- Encloses one wrist joint's drive and is carried at its side by the neighbouring link; three per arm, 1,800 a year.
- Datum: the joint's output face, heights along its axis.
- The drive enters from the output end. Its 70 mm flange seats at height 46, its 58 mm pilot runs on to 51, and nine M3 screws on 64 mm hold it from the far side.
- A turning flange ends at height 8. A ring of 74 mm bore covers the gap up to 14.8.
- The side link's face is 47.5 mm from the axis, centred at height 66: 78 mm diameter, 55 mm spigot 3 mm long, ten M3 bolts on 64 mm reaching 6 mm in, and a 2 mm pin.
- The cap is 80 mm across. Its gasket, squeezed to 1 mm, lies on a plane that crosses the axis at height 111, rising 7° toward the side link. Three M3 screws on 67 mm have sleeves, 5.2 mm at the foot and 5.4 mm at the top, entering 1.2 mm.
- Peak joint torque 36 N m; splash and dust.

Three openings, two along the axis and one at right angles, and a closed skin between them suit a casting. With 1,800 a year, a die for A356 pays. A sand core forms the T-shaped inside, and four milling set-ups finish the faces.

The barrel is 80 mm outside and 72 mm inside, a 4 mm wall. A 71 mm bore admits the drive as far as an inner shoulder at height 46, whose 58 mm bore centres it. The shoulder is spot-faced to 5 mm under the nine screw heads.

The side port has a 55 mm register 4 mm deep, ten M3 threads and the pin hole. The ring behind it is 10 mm thick, so the 8 mm drillings stay blind and the inside stays sealed. At the output end the wall steps in to a 73.8 mm lip, over which the covering ring slides. Three bosses under the slanted rim take the cap's screws and sleeves.

CAD program (CadQuery, mm):

```python
"""Small housing."""

import math
import cadquery as cq

FLANGE_TOP = 8
MOUTH = 13
BARREL_FOOT = 15
REGISTER_DEPTH = 4
PORT_BOLTS = 10
PIN_ANGLE = 37.5
PIN_DEPTH = 5
BAND_WALL = 1.2
GLIDE_WALL = 0.8
SEAM_GAP = 0.2
CAP_SLANT = 7
CAP_BOSS = 9
CAP_SLEEVE = 5.5
SLEEVE_DEPTH = 1.2
LEAD_IN = 0.5


class Small:
    """J4 to J6: size 14 strain wave gear, motor 54 x 27."""
    barrel, end, room, centre, port, rim, top = 80, 78, 72, 66, 47.5, 111, 136
    spigot, bolt, bolt_length, bolt_circle, pin, port_ring = 55, 3, 14, 64, 2, 10
    mouth, pilot, shoulder, cap_circle = 71, 58, 5, 67
    mount, mount_count, mount_circle = 3, 9, 64
    carrier_seat = 46


PITCH = {2.5: 0.45, 3: 0.5, 4: 0.7, 5: 0.8, 6: 1, 8: 1.25, 12: 1.75}
CLEAR = {2.5: 2.7, 3: 3.4, 4: 4.5, 5: 5.5, 6: 6.6, 8: 9}
CORE = {2.5: 2.05, 3: 2.5, 4: 3.3, 5: 4.2, 6: 5, 8: 6.8, 12: 10.2}
BACK = cq.Plane(origin=(0, 0, 0), xDir=(-1, 0, 0), normal=(0, 1, 0))


def polar(d, angle):
    return d / 2 * math.cos(math.radians(angle)), d / 2 * math.sin(math.radians(angle))


def circle(d, count, start=0):
    return [polar(d, start + 360 * k / count) for k in range(count)]


def turned(points, plane):
    """A closed outline of (r, z), revolved about the plane's Y."""
    return cq.Workplane(plane).polyline(points).close().revolve(360, (0, 0, 0), (0, 1, 0))


def port_place(s):
    return cq.Plane(origin=(s.port, 0, s.centre), xDir=(0, 0, -1), normal=(1, 0, 0))


def port_section(s):
    return cq.Plane(origin=(s.port, 0, s.centre), xDir=(0, 0, -1), normal=(0, -1, 0))


def rim_place(s, drop=0):
    slant = math.radians(CAP_SLANT)
    return cq.Plane(
        origin=(0, 0, s.rim - drop),
        xDir=(math.cos(slant), 0, math.sin(slant)),
        normal=(-math.sin(slant), 0, math.cos(slant)),
    )


def rim_height(s, x):
    return s.rim + x * math.tan(math.radians(CAP_SLANT))


def seam_seat(s):
    return s.end / 2 - BAND_WALL - GLIDE_WALL


def port_thread(s):
    return s.bolt_length - FLANGE_TOP + 2 * PITCH[s.bolt]


def bolt_spots(s):
    return circle(s.bolt_circle, PORT_BOLTS, 180 / PORT_BOLTS)


def pin_spots(s):
    return [polar(s.bolt_circle, PIN_ANGLE)]


def mount_spots(s):
    return circle(s.mount_circle, s.mount_count, 180 / s.mount_count)


def cap_spots(s):
    return circle(s.cap_circle, 3)


def cut_port(s, body):
    """The face that a keyholed flange is bolted to: H7 register, ten threads and the locating pin's hole."""
    r = s.spigot / 2
    register = turned(
        [(0, 0), (r + LEAD_IN, 0), (r, -LEAD_IN), (r, -REGISTER_DEPTH), (0, -REGISTER_DEPTH)],
        port_section(s),
    )
    return (
        body.cut(register)
        .copyWorkplane(cq.Workplane(port_place(s)))
        .pushPoints(bolt_spots(s)).hole(s.bolt, port_thread(s))
        .pushPoints(bolt_spots(s)).hole(CORE[s.bolt], port_thread(s) + 2 * PITCH[s.bolt])
        .pushPoints(pin_spots(s)).hole(s.pin, PIN_DEPTH + 1)
    )


def housing_skin(s):
    """Barrel and side port, running out past all three machined faces."""
    barrel = (
        cq.Workplane(BACK)
        .moveTo(0, 5)
        .lineTo(0, s.top)
        .lineTo(s.barrel / 2, s.top)
        .lineTo(s.barrel / 2, s.centre - 12)
        .tangentArcPoint((s.end / 2 - 0.4, 5), relative=False)
        .close()
        .revolve(360, (0, 0, 0), (0, 1, 0))
    )
    port = cq.Workplane(port_place(s)).workplane(offset=-s.port).circle(s.end / 2).extrude(s.port + 8)
    return barrel.union(port).edges("not (%CIRCLE or %LINE)").fillet(3)


def housing_room(s):
    """The cored inside."""
    ledge = s.carrier_seat + s.shoulder + 1
    throat, wide = s.spigot / 2 - 1.5, s.room / 2 - 3
    room = turned(
        [(0, 8), (throat, 8), (throat, -s.port_ring), (wide, -s.port_ring - 8), (wide, -s.port), (0, -s.port)],
        port_section(s),
    )
    room = room.cut(cq.Workplane("XY").circle((s.end + 1) / 2).extrude(ledge))
    room = room.cut(cq.Workplane("XY").box(0.6 * s.end, s.barrel, ledge, centered=(True, True, False)))
    room = room.union(turned(
        [(0, 5), (s.mouth / 2, 5), (s.mouth / 2, s.carrier_seat), (s.pilot / 2, s.carrier_seat),
         (s.pilot / 2, ledge), (s.room / 2 - 0.8, ledge), (s.room / 2, ledge + 0.8), (s.room / 2, s.top), (0, s.top)],
        BACK,
    ))
    bosses = (
        cq.Workplane(rim_place(s, 12))
        .polarArray(s.cap_circle / 2 + 4, 0, 360, 3)
        .slot2D(8 + CAP_BOSS - 1, CAP_BOSS - 1)
    )
    for outline in bosses.vals():
        boss = cq.Solid.extrudeLinear(outline, [], cq.Vector(0, 0, 50))
        room = room.cut(cq.Workplane(obj=boss))
    return room


s = Small

lip = seam_seat(s) - SEAM_GAP / 2
piece = housing_skin(s).cut(housing_room(s))
piece = piece.cut(cq.Workplane(rim_place(s)).rect(200, 200).extrude(100))
piece = piece.cut(cq.Workplane(port_place(s)).rect(200, 200).extrude(20))
piece = piece.cut(turned(
    [(0, 0), (s.barrel, 0), (s.barrel, BARREL_FOOT), (lip, BARREL_FOOT), (lip, MOUTH),
     (s.mouth / 2 + LEAD_IN, MOUTH), (s.mouth / 2, MOUTH + LEAD_IN), (0, MOUTH + LEAD_IN)],
    cq.Plane.named("XZ"),
))
piece = cut_port(s, piece)
seat = s.carrier_seat + s.shoulder
piece = (
    piece.copyWorkplane(cq.Workplane("XY", origin=(0, 0, seat + 1)))
    .pushPoints(mount_spots(s))
    .cboreHole(CLEAR[s.mount], 2 * s.mount, 1, s.shoulder + 1)
)
for x, y in cap_spots(s):
    piece = (
        piece.copyWorkplane(cq.Workplane("XY", origin=(x, y, rim_height(s, x) + 1)))
        .pushPoints([(0, 0)]).cboreHole(3, CAP_SLEEVE, SLEEVE_DEPTH + 1, 9)
        .pushPoints([(0, 0)]).hole(CORE[3], 9 + 2 * PITCH[3])
    )

result = piece
```
